This is the wipeable front of an instrument's console: it covers eleven switches and frames a display. All positions are from the display's centre, x to the right and y up. The flat seat runs from x -83 to 90 and y -52 to 24. A clear pane, 90 x 23 mm, lies flush in the seat at the centre; it must be sealed all round, and its middle 82 x 17 mm must stay visible. The switches are snap domes of 1.6 N and 0.2 mm travel. Each has a 2 mm pusher standing 0.69 mm above the seat. They are at y -19: x -55, -35, -16, 3, 24, 48; at y -33.5: x -35, -16, 3; at y -35: x 24, 72. Gloved fingers press with at most 5 N, and the surface is cleaned with 70% ethanol. The yearly need is 1,000.

One film, open only at the display, keeps liquid out of the switches, so the keypad is a 0.28 mm PETG sheet, 172 x 73 mm, glued to the seat. Thin film matters because it adds its own stiffness to the dome's 1.6 N; I estimate 3.6 N in all, still to be tested.

Each key is embossed 0.7 mm. That leaves 0.01 mm over the pusher, so the dome moves as soon as the key does. The flanks slope at 45°, which lets the film draw over the tool and leaves no sharp corner to hold dirt. The keys are 15 x 10 mm or larger, with at least 4 mm of flat film between neighbours. The display window is cut out at 82 x 17 mm, so the film overlaps the pane by 4 mm at the ends and 3 mm above and below for the seal.

CAD program (CadQuery, mm):

```python
"""Keypad. The display's centre, the brief's datum, is at x 221, y 82 here; the seat is at z 3.7."""

import cadquery as cq

PAD_X, PAD_V, PAD_H, FILM, EMBOSS = (138.5, 310.5), (32, 105), 3.7, 0.28, 0.7
KEYS = [(x, 63, w, 10) for x, w in ((166, 17), (186, 15), (205, 15), (224, 15), (245, 19), (269, 19))]
KEYS += [(x, 48.5, 15, 10) for x in (186, 205, 224)] + [(245, 47, 19, 14), (293, 47, 20, 10)]
LCD_AT = (221, 82)
LCD_VIEW = (82, 17)


def key_bumps(inset=0):
    bumps = cq.Workplane("XY")
    for x, v, w, d in KEYS:
        outline = cq.Sketch().rect(w - inset, d - inset).vertices().fillet(2)
        bumps.add(
            cq.Workplane("XY", origin=(x, v, PAD_H + FILM - inset))
            .placeSketch(outline)
            .extrude(EMBOSS, taper=45)
        )
    return bumps


keypad = cq.Workplane("XY", origin=(PAD_X[0], PAD_V[0], PAD_H)).box(
    PAD_X[1] - PAD_X[0], PAD_V[1] - PAD_V[0], FILM, centered=False
)
for bump in key_bumps().vals():
    keypad = keypad.union(cq.Workplane(obj=bump))
for hollow in key_bumps(FILM).vals():
    keypad = keypad.cut(cq.Workplane(obj=hollow))

window = (
    cq.Workplane("XY", origin=(*LCD_AT, 0))
    .box(*LCD_VIEW, 6, centered=(True, True, False))
    .edges("|Z")
    .fillet(1.5)
)
keypad = keypad.cut(window)

result = keypad
```
